The door under a shredder's rotor is a cradle for two curved screens. This is its end, the same at both sides but for the hinges, which are at the left only.

From the rotor's axis and the door's middle:
- Screens: outside radius 161, from about 4° to 118° in front of straight down. They end 672.5 from the middle and need at least 15 mm of seat.
- The screens' lips, 6 thick, stand out to radius 190, their far faces 4° behind straight down and 126° in front of it. A bar, 20 thick, lies along the front of the lower lips, down to 242 from the axis, and is welded to the ends' edges. A shelf runs from the upper lips to 234 in front and 240 above, then level to the skin.
- The outer faces stand at 673.
- The front skin, 8 thick with an outer bend of radius 20, has its faces 320 in front and 298 above.
- Two hinge blocks, 90 high, meet the left outer face from 185 below and from 85 above. Each has four M16 threads, 292 and 252 in front, 22 and 68 over the block's foot.
- The chute needs M8 threads 270 and 60 in front, 235 below. A latch needs two M5 threads, 130 in front, 195 and 215 below.
- The door, about 200 kg, is lifted in by eye bolts M10 and hangs open on a hinge pin 745 from its middle and 235 in front.

80 a year.

Most of the door's pieces meet at its ends: screens, skin, hinges, chute and latches. A thick flat plate takes them all, so I cut it by laser from 20 mm S355.

The hollow has the screens' radius, 161. With its outer face at 673, the plate gives each screen 19.5 mm of seat. Its front corner is rounded to 20 to follow the skin's bend.

The hanging door sets the strength. 1,960 N × 0.745 m = 1.46 kN m, shared by hinges 0.27 m apart, pulls with 5.4 kN on the upper one. Its pin lies 77 from the skin. If only a strip as high as the block bends, the stress is 5,400 × 77/(90 × 20²/6) = 69 MPa.

The eight hinge holes are 17.5, and only the left end has them. At the right they would stand open between screens and skin, and chips could leave by them into the room. Both plates are still cut alike, since holes and threads are made on the welded door, so that welding can't shift them. The M10 thread for lifting goes 23 deep into the top edge.

The model, in FreeCAD, shows the right end; with HINGED set to True it shows the left one:

```python
"""Door end. The rotor's axis is the line y = z = 0, the front is -y and up is +z.
x = 0 is the right end's inner face, 653 from the door's middle, and x runs outward."""

import FreeCAD as App
import Part
from FreeCAD import Vector

RIGHT = Vector(1, 0, 0)


def yz(lip, y, z):
    """The point (y, z) of a lip's frame, on the plane x = 0."""
    return lip.multVec(Vector(0, y, z))


CLEAR = {4: 4.5, 5: 5.5, 6: 6.6, 8: 9, 10: 11, 12: 13.5, 16: 17.5, 20: 22, 24: 26}
SCREEN_R, SCREEN_T, SCREEN_LIP, SCREEN_ARC, SCREEN_END = 155, 6, 190, 130, 4
DOOR_END_T = 20
DOOR_FRONT = -320
DOOR_TOP = 298
DOOR_FOOT = -247
LOWER_LIP, UPPER_LIP = App.Rotation(RIGHT, SCREEN_END), App.Rotation(RIGHT, SCREEN_END - SCREEN_ARC)  # each lip points down its z
SHELF = yz(UPPER_LIP, SCREEN_T, -SCREEN_LIP - 4)
DOOR_BAR = yz(LOWER_LIP, -SCREEN_T - 20, -242)
DOOR_EYE = Vector(DOOR_END_T / 2, -285, DOOR_TOP)  # M10 for an eye bolt
CHUTE_HOLES = [(y, DOOR_FOOT + 12) for y in (-270, -60)]
LATCH = (-130, -205)
LATCH_HOLES = [(LATCH[0], LATCH[1] + dz) for dz in (10, -10)]
HINGE_ZS = (-185, 85)
HINGE_HOLES = [(y, z) for y in (-292, -252) for z in (22, 68)]
HINGE_SCREWS = [(y, z0 + z) for z0 in HINGE_ZS for y, z in HINGE_HOLES]
HINGED = False  # True draws the left end, which alone has the hinges' holes

# from the screen's upper lip round to its lower one
seat = SCREEN_R + SCREEN_T
corners = [
    Vector(0, 0, 0),
    yz(UPPER_LIP, SCREEN_T + 14, 4 - seat),
    yz(UPPER_LIP, SCREEN_T, -seat - 12),
    SHELF,
    Vector(0, -232, 240),
    Vector(0, -270, DOOR_TOP),
    Vector(0, DOOR_FRONT, DOOR_TOP),
    Vector(0, DOOR_FRONT, DOOR_FOOT),
    Vector(0, DOOR_BAR.y, DOOR_FOOT),
    DOOR_BAR,
    yz(LOWER_LIP, -SCREEN_T - 20, -150),
]
part = Part.Face(Part.makePolygon(corners + corners[:1])).extrude(RIGHT * DOOR_END_T)

# the top front corner
corner = Vector(DOOR_END_T / 2, DOOR_FRONT, DOOR_TOP)
part = part.makeFillet(20, [e for e in part.Edges if e.CenterOfMass.distanceToPoint(corner) < 0.01])

# hollowed to carry the screen, and drilled
holes = [(2 * seat, [(0, 0)]), (CLEAR[16], HINGE_SCREWS if HINGED else []), (8, CHUTE_HOLES), (5, LATCH_HOLES)]
tools = [Part.makeCylinder(d / 2, DOOR_END_T, Vector(0, y, z), RIGHT) for d, centres in holes for y, z in centres]
tools.append(Part.makeCylinder(10 / 2, 23, DOOR_EYE, Vector(0, 0, -1)))

result = part.cut(tools).removeSplitter()
Part.show(result)
```
